This part joins the cartridge cradle, trigger and grip of a hand-pumped resin gun; 50,000 a year. Datum: x runs back from the front face, z up from the rod's axis.

- Cradle: flat on x = 0, held by two M5 screws at z = ±16 that reach 10.6 mm in; pulls forward with 1.5 kN.
- Rod, 7.94 mm, slides through along the axis; a second one, equally thick, slides over the part at z = 33. An 11 mm spring surrounds the first from x = 0 to 34.
- Drive block, 20 mm wide, z = +11.5 to -18.5: rear face rests at x = 37.4, moves 6.3 mm forward, enters sideways.
- Trigger: 6 mm pivot at (37.5, -26), pushing back with 1.66 kN; fork gap 14.1 mm. Its 6 mm drive pin rests at (40.4, -14.4) and needs a stop behind it.
- Holding plate, 24 mm wide, on the rod at x = 64: its notched top (9.8 mm) needs a rear bearing at (64.9, 16.5) for 1.5 kN, and its tail a front stop at (62.3, -17.5).
- An 11 mm spring seats at x = 55.
- One-hand grip below; wet, dusty sites.

One piece has to tie five load points together and fit a hand, so I die-cast it in aluminium A380, parted on the middle plane with 2° draft. Slides form the nose bore and the hollow grip, which opens to the front.

The thrust runs in a 6 mm web with ribs up to 15 mm wide. Behind the drive block the window's rear wall is 6 mm thick, with 2 mm radii in its loaded corners. The hook for the holding plate is 17 mm wide, so it bears on both sides of the notch, and has a 1.5 mm root radius. It stays the most stressed place and needs an endurance test.

The rod hole is drilled to 8.2 mm and the pivot to 6.2 mm, because both need truer bores than the casting gives. The nose bore is 12 mm at its narrow end, for the 11 mm spring. The M5 threads are 12 mm deep, enough for screws that enter 10.6 mm. Powder coat keeps off the wet.

The model, in CadQuery:

```python
"""Body."""

import cadquery as cq
from math import copysign, radians, sin, tan

HEIGHT = 164  # of the driven rod over the grip's tip
SCREW_D = 5
DRILL_POINT = 1 / tan(radians(59))
SCREW_Z = 16
PIVOT_X = 37.5
PIVOT_Z = -26
PIN_ARM = 12
PIN_ANGLE = 14
PIN_X = PIVOT_X + PIN_ARM * sin(radians(PIN_ANGLE))
RIVET_D = 6
PIVOT_HOLE = 6.2
DRIVE_X = PIN_X - RIVET_D / 2
RELEASE_X = 64.2
RELEASE_TILT = 5.3
RELEASE_T = 3.42
RELEASE_HOLE = 8.2
RELEASE_SINK = 10.2  # leads the rod in from behind and leaves a short biting land, whose middle is at RELEASE_X
RELEASE_LAND = RELEASE_T - (RELEASE_SINK - RELEASE_HOLE) / 2
HOOK_Z = 16.5
HOOK_X = RELEASE_X + RELEASE_T - RELEASE_LAND / 2 - HOOK_Z * tan(radians(RELEASE_TILT))
DRAFT = 2
EDGE_R = 0.8
SLOPE = tan(radians(DRAFT))
WEB_HALF, RIB_HALF, CROSS_HALF, LUG_HALF, SPUR_HALF, HOOK_HALF, BOSS_HALF = 3, 7.5, 5.5, 4.5, 6.5, 8.5, 6.5
WINDOW_R, HOOK_ROOT_R = 2, 1.5  # in the inside corners that carry the thrust
WALL_X, WALL_T, RIB_T, WALL_HOLE, BOSS_R, WINDOW_TOP = 55, 6, 4, 8.2, 6.5, 15.3  # the back rib swells to the window's rear wall
WALL_FRONT, RIB_FRONT, WALL_MID = WALL_X - WALL_T, WALL_X - RIB_T, WALL_X - RIB_T / 2
PIN_STOP, LUG_X, SPUR_X = PIN_X + RIVET_D / 2, 62.3, 60.7
TOP_WEB = [(2, 17), (2, 20), (8.5, 24.5, 3), (19, 24.5, 20), (27.5, 23.2, 3), (30, 21.8, 3), (39, 21.8, 3), (41, 22.7, 3),
           (58.5, 21.5, 3), (62.5, 19.3, 3), (66.5, 19.3), (66.5, 12), (WALL_MID, 12), (WALL_MID, 5), (WALL_FRONT, 5),
           (WALL_FRONT, 8, WINDOW_R), (DRIVE_X, 8, 1), (DRIVE_X, WINDOW_TOP, WINDOW_R), (34, WINDOW_TOP), (34, 17)]
LOWER_WEB = [(2, -18), (2, -21.3), (45.5, -48.8), (WALL_MID, -48), (WALL_MID, -6), (WALL_FRONT, -6), (WALL_FRONT, -9, WINDOW_R),
             (PIN_STOP, -9, 1.5), (PIN_STOP, -21.5, 3), (22, -21.5, 6), (17, -18)]
BACK_RIB = [(16, WINDOW_TOP, 1.2), (WALL_FRONT, WINDOW_TOP, 8), (WALL_FRONT, -14, 20), (RIB_FRONT, -24, 20), (RIB_FRONT, -45), (57.5, -45),
            (WALL_X, -35, 30), (WALL_X, 19, 12), (16, 19, 1.2)]
CROSS_RIB = [(34, -35.5, 1.2), (34, -38.5, 1.2), (WALL_MID, -38.5), (WALL_MID, -35.5)]
STOP_LUG = [(WALL_MID, -15.8), (WALL_MID, -20.3), (LUG_X, -18.8, 1.1), (LUG_X, -16.2, 1.1)]
SPUR = [(WALL_MID, 9.5), (SPUR_X, 9.5, 1.2), (SPUR_X, 17, 1.2), (WALL_MID, 19)]
HOOK = [(HOOK_X - 0.2, HOOK_Z, 8), (HOOK_X + 1.5, 9, 1.5), (71.3, 14.5, 2), (HOOK_X + 0.4, 21, 1)]
EJECTOR_AT, EJECTOR_D, EJECTOR_DEPTH = (20, -26.5), 6, 0.3
NOSE_L, NOSE_BOSS_R, FLANGE_T, FLANGE_R, FLANGE_ROOT_R = 18, 9, 5, 21.5, 0.5
NOSE_SECTION = [(0, -21), (-5, -20.7, 1), (-5, -12.5, 0.8), (-6.5, -12, 0.8), (-6.5, 10.5, 0.8), (-5, 11, 0.8), (-5, 20.7, 1), (0, 21)]
FLANGE_SECTION = [(0, -25), (-25, -25), (-25, 2), (-10, 3, 2), (-9, 25), (0, 25)]
NOSE_BORE, TAP_DEPTH, TAP_DRILL, TAP_DRILL_DEPTH = 12, 12, 4.2, 14  # for the drive spring and the cradle screws
HANDLE_R, HOLLOW_R, SECTIONS = 5, 2.5, 44
GRIP_HALF, GRIP_HOLLOW_HALF, GRIP_WAIST, GRIP_ROOF = 9.8, 8.3, (-103, -HEIGHT, 1.5), (45, 0, -49.5)
GRIP_BACK = [(55.5, -38), (57.5, -42.5), (62, -47.5), (71.5, -56), (74, -59.5), (72, -63), (66, -67), (64, -72), (65, -82),
             (70, -110), (74.5, -133.5), (75.5, -143), (74, -155), (71.5, -163.5), (70, -166.5)]
GRIP_SIDE = [(44, -46.3, 1.5), (66.5, -159, 3), (66, -162, 1.5), (70, -HEIGHT, 2), (85, -HEIGHT), (85, -42.5), (49, -42.5, 1.5), (49, -46, 1)]
GRIP_HOLLOW = [(56.5, -47), (61, -51), (67, -56.5), (68.5, -60), (63, -65), (61, -72), (62, -82), (67, -110), (71.5, -133.5),
               (72.5, -143), (71, -152), (67, -157), (62, -161)]
PANEL_DEPTH, PANEL_R = 0.8, 1.5  # a sunk panel in each side of the grip, which leaves a rim along its back
GRIP_PANEL = [(56, -47.5), (60, -51.5), (64.5, -56), (66, -59.5), (62, -65), (59.5, -72), (60.5, -82), (65.5, -110), (70, -133.5),
              (71, -143), (70, -152), (67.5, -157.5), (63, -162)]


def outline(sketch, corners, inset=0):
    """A closed wire on the sketch, from corners (x, y) or (x, y, radius), with its sides moved inward by the inset."""
    points = [cq.Vector(*c[:2]) for c in corners]
    following = points[1:] + points[:1]
    sides = [(b - a).normalized() for a, b in zip(points, following)]
    inset = copysign(inset, sum(a.cross(b).z for a, b in zip(points, following)))
    for i, corner in enumerate(corners):
        before, after = sides[i - 1], sides[i]
        turn = before.cross(after).z
        inward = (after - before) * (1 / turn)  # to the point 1 mm to the left of both sides
        point = points[i] + inward * inset
        radius = copysign(corner[2], turn) - inset if corner[2:] else 0
        centre = point + inward * radius
        start = point + before * before.dot(centre - point)
        sketch = sketch.lineTo(start.x, start.y) if i else sketch.moveTo(start.x, start.y)
        if radius:
            middle = centre + (point - centre).normalized() * abs(radius)
            end = point + after * after.dot(centre - point)
            sketch = sketch.threePointArc((middle.x, middle.y), (end.x, end.y))
    return sketch.close()


def ahead_of(origin, normal):
    """A block that fills the space on the normal's side of a plane."""
    return cq.Workplane(cq.Plane(origin, normal=normal)).rect(4 * HEIGHT, 4 * HEIGHT).extrude(2 * HEIGHT)


def tapped_hole():
    """What the drill and the tap take out, from x = 0 inward."""
    return (
        cq.Workplane("XY")
        .polyline([
            (0, 0), (0, SCREW_D / 2), (TAP_DEPTH, SCREW_D / 2), (TAP_DEPTH, TAP_DRILL / 2),
            (TAP_DRILL_DEPTH, TAP_DRILL / 2), (TAP_DRILL_DEPTH + TAP_DRILL / 2 * DRILL_POINT, 0),
        ])
        .close()
        .revolve(360, (0, 0, 0), (1, 0, 0))
    )


def pad(corners, half, edge=0):
    """A drafted pad that rises from the middle plane toward -y."""
    foot = outline(cq.Workplane("XZ"), corners).val()
    top = outline(cq.Workplane("XZ", origin=(0, -half, 0)), corners, half * SLOPE).val()
    part = cq.Workplane(obj=cq.Solid.makeLoft([foot, top], True))
    if edge:
        part = part.faces("<Y").edges().fillet(edge)
    return part


def rooted(raised, radius):
    """The webs and what stands on them, with a radius at its root that runs out at their edges."""
    part = cq.Workplane("XZ").rect(2 * HEIGHT, 2 * HEIGHT).extrude(WEB_HALF).union(raised)
    web = part.faces("|Y").faces(">Y[-2]").val()
    part = part.newObject([edge for foot in web.innerWires() for edge in foot.Edges()]).fillet(radius)
    webs = pad(TOP_WEB, RIB_HALF).union(pad(LOWER_WEB, RIB_HALF))
    return part.intersect(webs).union(raised)


def handle(points, reach, radius, half, taper, waist=(0, -1, 0)):
    """The -y half of a bar, from its rounded face through points to x = reach; its side has the draft taper along x."""
    path = cq.Edge.makeSpline([cq.Vector(*p) for p in points])
    lean, flare = copysign(SLOPE, reach - points[0][0]), tan(radians(taper))
    sections = []
    for step in range(SECTIONS + 1):
        x, z, _ = path.positionAt(step / SECTIONS).toTuple()
        share = min(max((z - waist[0]) / (waist[1] - waist[0]), 0), 1)
        side = half - waist[2] * share * share * (3 - 2 * share)
        corners = [(x, 0), (x + lean * side, -side - x * flare, radius), (reach, -side - reach * flare), (reach, 0)]
        sections.append(outline(cq.Workplane("XY", origin=(0, 0, z)), corners).val())
    return cq.Workplane(obj=cq.Solid.makeLoft(sections))


def nose_block(block, length):
    """The -y half of a block that runs back from the nose's face, with a drafted back."""
    return block.intersect(ahead_of((length, 0, 0), (-1, SLOPE, 0))).intersect(ahead_of((0, 0, 0), (0, -1, 0)))


def grip_panel():
    """What the sunk panel takes out of the grip's -y side; its floor follows the waist."""
    top, bottom, by = GRIP_WAIST
    panel = handle(GRIP_PANEL, PIVOT_X, PANEL_R, 2 * PANEL_R, 0, (top, bottom, -by))
    return panel.mirror("XZ", (0, -(GRIP_HALF - PANEL_DEPTH) / 2 - PANEL_R, 0))


def body_half():
    """The outside of the body on the -y side."""
    block = outline(cq.Workplane("YZ"), NOSE_SECTION).extrude(NOSE_L + 1)
    block = block.union(cq.Workplane("YZ").circle(NOSE_BOSS_R).extrude(NOSE_L + 1))
    flange = outline(cq.Workplane("YZ"), FLANGE_SECTION).extrude(FLANGE_T + 1)
    flange = flange.intersect(cq.Workplane("YZ").circle(FLANGE_R).extrude(FLANGE_T + 1))
    nose = nose_block(block, NOSE_L).union(nose_block(flange, FLANGE_T))
    root = cq.selectors.BoxSelector((FLANGE_T - 1, -NOSE_BOSS_R, -20), (FLANGE_T, -LUG_HALF, 20))
    nose = nose.edges(root).fillet(FLANGE_ROOT_R)

    grip = (
        handle(GRIP_BACK, PIVOT_X, HANDLE_R, GRIP_HALF, 0, GRIP_WAIST)
        .intersect(pad(GRIP_SIDE, GRIP_HALF + 3))
        .cut(grip_panel())
    )

    boss = (
        cq.Workplane("YZ", origin=(PIVOT_X, 0, PIVOT_Z))
        .polyline([(0, 0), (0, BOSS_R), (-BOSS_HALF, BOSS_R - BOSS_HALF * SLOPE), (-BOSS_HALF, 0)])
        .close()
        .revolve(360, (0, 0, 0), (1, 0, 0))
    )
    ribs = pad(BACK_RIB, RIB_HALF, EDGE_R).union(pad(CROSS_RIB, CROSS_HALF, EDGE_R)).union(boss)

    ejector_mark = cq.Solid.makeCone(
        EJECTOR_D / 2, EJECTOR_D / 2 + EJECTOR_DEPTH, EJECTOR_DEPTH,
        cq.Vector(EJECTOR_AT[0], EJECTOR_DEPTH - WEB_HALF, EJECTOR_AT[1]), cq.Vector(0, -1, 0),
    )
    return (
        rooted(ribs, EDGE_R)
        .union(rooted(pad(SPUR, SPUR_HALF, EDGE_R), EDGE_R))
        .union(rooted(pad(HOOK, HOOK_HALF, EDGE_R), HOOK_ROOT_R))
        .union(pad(STOP_LUG, LUG_HALF, EDGE_R))
        .union(nose)
        .union(grip)
        .cut(cq.Workplane(obj=ejector_mark))
    )


def grip_hollow(reach=PIVOT_X):
    """Half of the hollow in the grip, open to the front."""
    hollow = handle(GRIP_HOLLOW, reach, HOLLOW_R, GRIP_HOLLOW_HALF, -DRAFT, GRIP_WAIST)
    return hollow.intersect(ahead_of(GRIP_ROOF, (-SLOPE, 0, -1)))


def spring_bore():
    return cq.Workplane(obj=cq.Solid.makeCone(
        NOSE_BORE / 2 + (NOSE_L + 1) * SLOPE, NOSE_BORE / 2, NOSE_L + 1, cq.Vector(0, 0, 0), cq.Vector(1, 0, 0)
    ))


pivot_hole = cq.Workplane("XZ").center(PIVOT_X, PIVOT_Z).circle(PIVOT_HOLE / 2).extrude(RIB_HALF, both=True)
wall_hole = cq.Workplane("YZ", origin=(WALL_X, 0, 0)).circle(WALL_HOLE / 2).extrude(WALL_T + 1, both=True)

result = (
    body_half()
    .cut(grip_hollow())
    .mirror("XZ", union=True)
    .cut(spring_bore())
    .cut(pivot_hole)
    .cut(wall_hole)
    .cut(tapped_hole().translate((0, 0, SCREW_Z)))
    .cut(tapped_hole().translate((0, 0, -SCREW_Z)))
)
```
